A mower's height knob lies in a well that needs a weatherproof lid, opened by fingertips from the carrying handle behind it; 20,000 a year. Datum is the hinge axis on the centreline, y forward and z up: 3 mm pins stick out to x ±51 from a nose block 91 mm wide, which has stops for 85° of opening. The deck falls from z 18 at y −185 to −11 at y −40 and passes 19.8 mm from the axis; on it a wall of 112 x 118 mm round the well, centred at y −121, stands 8 mm high, and the knob inside reaches z 10. The handle's ends lie at y −192 at the deck to −202 at the top, magnets with tops at (±62, −180, 19) hold the lid, and its top line runs from z 54 at the handle to 17 at the nose.

Knocks and frost point to polycarbonate, moulded with a 2.5 mm wall. The lid is about 156 mm wide at the handle, narrows toward the nose and clears the wall round the well. Its edge stays 1 mm above the deck.

The front is a fork, 95 mm wide inside, that straddles the nose block. A lug in each arm has a 3.2 mm hole for the pin. The arms' ends are rounded to 19 mm about the hinge axis, so they pass the deck by 0.8 mm at every angle.

At the rear a hood rises about 9 mm over the crown and gives the fingertips an edge to lift. A cross wall some 12 mm inside it closes the lid again, down to the same 1 mm above the deck. Rain that enters the hood can run under it, as the deck falls toward the nose, but the 8 mm wall round the well keeps it from the knob. Two posts carry steel screws that meet the magnets. The holes in the lugs are drilled in a jig after moulding.

The part in FreeCAD (millimetres):

```python
"""Front lid, drawn where it stands on the mower: the hinge axis, the brief's datum, lies here at y 360, z 221."""

import FreeCAD as App
import Part
from FreeCAD import Vector
import math


def both(*spots):
    """The spots on the right, then their mirror images on the left."""
    return [*spots, *((-x, *rest) for x, *rest in reversed(spots) if x)]


DRAFT = 1.0
SHUT_OFF = 3.5  # the least lean of an edge at which a mould's halves shut on each other
ROOT_R = 0.8
SPINE_TOP = [(-135, 232.5), (15, 249), (135, 246), (175, 239), (320, 210), (440, 182)]
CROWN = [(-135, 269), (-60, 282), (20, 286.5), (98, 283), (160, 275), (260, 259), (345, 238), (435, 208)]  # (y, z) along the middle
CROWN_DROP, LID_WALL = 9, 2.5  # the drop is taken 90 from the middle
FRONT_LID = [[(81, 140, 180), (75, 250, 180), (68, 320, 180), (58, 400, 180)], [(79, 140, 254), (73.5, 250, 233), (67, 320, 217), (57.5, 400, 197)], [(61, 140, 284), (58.5, 250, 265), (55, 320, 251), (50, 400, 229)]]
HOOD = [(150, 32, 287), (222, 17, 264)]  # y, half width and top of the front lid's finger hood
FRONT_HINGE = (46, 360, 221)
FRONT_CATCHES = both((62, 180, 240))


def lean(height, degrees=DRAFT):
    """How far a drafted wall moves over that height."""
    return height * math.tan(math.radians(degrees))


def polar(radius, degrees, centre=(0, 0)):
    return centre[0] + radius * math.cos(math.radians(degrees)), centre[1] + radius * math.sin(math.radians(degrees))


def pair(solid):
    return [solid, solid.mirror(Vector(0, 0, 0), Vector(1, 0, 0))]


def polygon(points):
    """A closed wire through the points."""
    corners = [Vector(*p) for p in points]
    return Part.makePolygon(corners + corners[:1])


def pad(at, w, l, z0, z1, draft=DRAFT):
    """A block, w by l at z0, that narrows toward z1."""
    less = lean(abs(z1 - z0), draft)
    wires = []
    for z, k in ((z0, 0), (z1, less)):
        outline = both((w / 2 - k, -l / 2 + k), (w / 2 - k, l / 2 - k))
        wires.append(polygon([(at[0] + x, at[1] + y, z) for x, y in outline]))
    return Part.makeLoft(wires, True, True)


def across(outline, x0, x1):
    """An outline of (y, z) extruded from x0 to x1."""
    return Part.Face(polygon([(x0, y, z) for y, z in outline])).extrude(Vector(x1 - x0, 0, 0))


def sunk(net, depth):
    """A net of points, each moved in by depth, square to the facets round it."""
    def moved(i, j):
        row, n = net[i], len(net[i])
        alongs = [row[k % n] - row[(k - 1) % n] for k in (j, j + 1)]
        ups = [net[k][j] - net[k - 1][j] for k in (i, i + 1) if 0 < k < len(net)]
        normals = [a.cross(u).normalize() for a in alongs for u in ups]
        mean = sum(normals, Vector()).normalize()
        return row[j] - mean * (depth * len(normals) / sum(mean.dot(m) for m in normals))
    return [[moved(i, j) for j in range(len(row))] for i, row in enumerate(net)] if depth else net


def faceted(rings, corners, inset=0):
    """A body through sloping rings, each given by its right half from the rear to the front; the first and last are level.
    Rings are splines between their corners. inset moves all side faces in."""
    given = [[Vector(*p) for p in both(*ring)] for ring in rings]
    net, count = sunk(given, inset), len(given[0])
    if inset:
        for k, other in ((0, 1), (-1, -2)):
            net[k] = [p + (q - p) * ((given[k][0].z - p.z) / (q.z - p.z)) for p, q in zip(net[k], net[other])]
    marks = [k for k, (_, j) in enumerate(both(*((p[0], j) for j, p in enumerate(rings[0])))) if j in corners]
    spans = [[k % count for k in range(a, b + 1)] for a, b in zip(marks, [*marks[1:], marks[0] + count])]

    def side(ring, span):
        points = [ring[k] for k in span]
        if len(points) == 2:
            return Part.LineSegment(*points).toShape()
        steps = [0.0]
        for a, b in zip(span, span[1:]):
            steps.append(steps[-1] + (given[1][b] - given[1][a]).Length)
        curve = Part.BSplineCurve()
        curve.interpolate(Points=points, Parameters=steps)
        return curve.toShape()

    return Part.makeLoft([Part.Wire([side(ring, span) for span in spans]) for ring in net], True, True)


def level(ring, z, wider=0):
    """A ring laid level at z."""
    flat = [Vector(x, y, z) for x, y, _ in both(*ring)]
    moved = sunk([flat, [p + Vector(0, 0, 1) for p in flat]], -wider)[0]
    return [(p.x, p.y, z) for p in moved[:len(ring)]]


def height(line, y):
    """The z of a line of (y, z) at y."""
    (a, p), (b, q) = next(span for span in zip(line, line[1:]) if y <= span[1][0])
    return p + (q - p) * (y - a) / (b - a)


def pilot(at, d, z0, z1):
    """A cored hole for a thread-forming screw of diameter d, from its mouth at z0 up to z1, with a lead-in."""
    r = 0.4 * d
    mouth = Part.makeCylinder(r + 0.4, 1, Vector(at[0], at[1], z0 - 1))
    lead_in = Part.makeCone(r + 0.4, r, 0.5, Vector(at[0], at[1], z0))
    core = Part.makeCone(r, r - lean(z1 - z0, 0.5), z1 - z0 - 0.5, Vector(at[0], at[1], z0 + 0.5))
    return mouth.multiFuse([lead_in, core])


def rib(a, b, z0, z1, thick=2.0):
    """A rib along x from a to b that thins toward z1."""
    return pad(((a[0] + b[0]) / 2, a[1]), b[0] - a[0], thick, z0, z1, 0.6)


def crown(depth):
    """All that lies more than depth under the crowned surface that lids, handle and nose block share."""
    wires = []
    for y, z in CROWN:
        corners = [Vector(-90, y, z - depth - CROWN_DROP), Vector(-90, y, 150), Vector(90, y, 150), Vector(90, y, z - depth - CROWN_DROP)]
        arc = Part.Arc(corners[-1], Vector(0, y, z - depth), corners[0]).toShape()
        wires.append(Part.Wire([arc, *(Part.LineSegment(a, b).toShape() for a, b in zip(corners, corners[1:]))]))
    return Part.makeLoft(wires, True, False, False, 8)


def crowned(body, depth, radius):
    """The body cut off at the crown, with that edge rounded."""
    body = body.common(crown(depth)).Solids[0]
    if radius <= 0:
        return body
    # the top is the only long face that stays above z 205
    top = next(f for f in body.Faces if f.BoundBox.YLength > 100 and min(v.Z for v in f.Vertexes) > 205)
    return body.makeFillet(radius, top.Edges)


def capped(rings, top=310):
    return [*rings, level(rings[-1], top, -1)]


def catch_post(at, top):
    """A post whose steel screw meets the magnet."""
    foot = at[2] + 1.8
    r = 2.4 + lean(top - at[2])
    return Part.makeCone(r - lean(top - foot), r, top - foot, Vector(at[0], at[1], foot))


def front_lid_body(inset):
    wires = []
    for y, half, top in HOOD:
        outline = both((half + 12 - inset, top - 24), (half - 0.6 * inset, top - inset))
        wires.append(polygon([(x, y, z) for x, z in outline]))
    hood = Part.makeLoft(wires, True, True)
    return crowned(faceted(capped(FRONT_LID), {0, 3}, inset), inset, 2.5 - inset).fuse(hood).Solids[0]


def front_lid_edge():
    """What lies under and behind the front lid's edge, and in its fork."""
    x, y, z = FRONT_HINGE
    hem = [(v, height(SPINE_TOP, v) + 1) for v in (169, 175, 320, y - 4)]
    tip = [polar(19, a, (y, z)) for a in (-82, -62, -41, -20, 0)]
    return [across([(130, 150), (130, 300), (155, 300), *hem, *tip, (y + 19 + lean(270 - z, SHUT_OFF), 270), (420, 270), (420, 150)], -100, 100), pad((0, y + 32), 2 * x + 3, 101, z - 31, 250, 0.6)]


def front_lug():
    x, y, z = FRONT_HINGE
    wires = []
    for h, a, b, t in ((z - 6, 4, 4, 2.4), (z - 1, 9, 7, 2.5), (z + 24, 50, 8, 2.8)):
        x0, x1 = x + 0.9 - 0.1 * t, x + 1.2 + t
        wires.append(polygon([(x0, y - a, h), (x1, y - a, h), (x1, y + b, h), (x0, y + b, h)]))
    return Part.makeLoft(wires, True, True)


def room_edges(room):
    """The room's long edges under the crown, and the outside edges of its finger hood."""
    chosen = []
    for e in room.Edges:
        zs = [v.Z for v in e.Vertexes]
        hood = max(zs) > 280
        side = min(zs) > 205 and min(abs(v.X) for v in e.Vertexes) > 45 and e.BoundBox.YLength > 5
        if hood or side:
            chosen.append(e)
    return chosen


lid = front_lid_body(0)
braces = pair(rib((FRONT_HINGE[0] + 2.5, 339), (70, 339), 245, 222, 2))
room = front_lid_body(LID_WALL)
room = room.makeFillet(LID_WALL / 2, room_edges(room)).Solids[0]
room = room.cut(rib((-85, 173.5), (85, 173.5), 290, 236, 2.6)).Solids[0]  # the wall behind the finger hood
wall_edges = [e for e in room.Edges if all(171 < v.Y < 176 for v in e.Vertexes) and max(v.Z for v in e.Vertexes) > 240]
room = room.makeFillet(ROOT_R, wall_edges)
for solid in [*(catch_post(at, 285) for at in FRONT_CATCHES), *pair(front_lug()), *braces]:
    room = room.cut(solid)

lid = lid.cut(room)
for cutter in front_lid_edge():
    lid = lid.cut(cutter)
for at in FRONT_CATCHES:
    lid = lid.cut(pilot(at, 2.2, at[2] + 1.8, at[2] + 21))
lid = lid.cut(Part.makeCylinder(1.6, 104, Vector(-52, *FRONT_HINGE[1:]), Vector(1, 0, 0)))

result = lid.removeSplitter()
Part.show(result)
```
